Wanted: the plate from which a drone's camera gimbal hangs.

Origin at the plate's centre, x forward. It is carried by four nylon hangers that slide on two rails at y = ±33.5. The hangers stand at x = ±46. Each has a foot 26 mm wide and 5 mm thick on the plate's upper face, and takes two 2.5 mm tapping screws from below, 8 mm either side of its rail.

The customer owns several gimbals. All have four M3 holes on a square, anywhere from 45 to 57 mm, and cables that come up through the middle. Gimbal and camera weigh 1 kg and pull with 32 N in the hardest manoeuvre. The plate sits far ahead of the centre of mass, so keep it light. Carbon sheet is not available. 500 a year.

One plate has to take every square from 45 to 57 mm, whose corners lie 32 to 40 mm from the centre. Sixteen radial slots reach from 31 to 41 mm, so any of these gimbals bolts on and can be turned in steps of 22.5°. A 30 mm hole in the middle passes the cables.

The plate is 102 × 95 mm, which covers the hanger feet and leaves 4.9 mm of metal outside the slots at the sides.

Taken as a beam 92 mm long with 32 N in the middle, it bends with 736 N mm. Through the centre hole and two slots 38.6 mm of width remains, so 1.2 mm sheet sees about 80 MPa. 7075-T6 yields near 500, and thinner sheet would mainly cost stiffness under the camera. At 500 a year it is drilled and routed without special tooling, then anodised.

CAD program (build123d, mm):

```python
"""Gimbal plate."""

from build123d import *

M25, M3 = 2.5, 3.0
CLEAR = {M25: 2.7, M3: 3.2}
RAIL_L = 330.0
RAIL_Y = 33.5
RAIL_REAR = -119.0
HANGER_T = 5.0
HANGER_SCREWS = 16.0
GROMMET_LIP = 1.0
GROMMET_L = HANGER_T + 2 * GROMMET_LIP
GIMBAL_BASE = 92.0
GIMBAL_FRONT = RAIL_REAR + RAIL_L - GROMMET_L / 2
GIMBAL_HANGER_X = (GIMBAL_FRONT - GIMBAL_BASE, GIMBAL_FRONT)
GIMBAL_T = 1.2
DECK_R = 4.0
GIMBAL_SIZE, GIMBAL_FAN, GIMBAL_SLOTS = (102.0, 95.0), (31.0, 41.0), 16
GIMBAL_HOLE_D = 30.0
GIMBAL_X = sum(GIMBAL_HANGER_X) / 2
SIGNS = (1, -1)


def hanger_holes(stations):
    return [(x, s * RAIL_Y + t * HANGER_SCREWS / 2) for x in stations for s in SIGNS for t in SIGNS]


with BuildPart() as plate:
    with BuildSketch():
        RectangleRounded(*GIMBAL_SIZE, DECK_R)
    extrude(amount=GIMBAL_T)
    with BuildSketch():
        Circle(GIMBAL_HOLE_D / 2)
        inner, outer = GIMBAL_FAN
        with PolarLocations((inner + outer) / 2, GIMBAL_SLOTS):
            SlotCenterToCenter(outer - inner, CLEAR[M3])
    extrude(amount=GIMBAL_T, mode=Mode.SUBTRACT)
    with Locations(*hanger_holes([x - GIMBAL_X for x in GIMBAL_HANGER_X])):
        Hole(CLEAR[M25] / 2)

result = plate.part
```
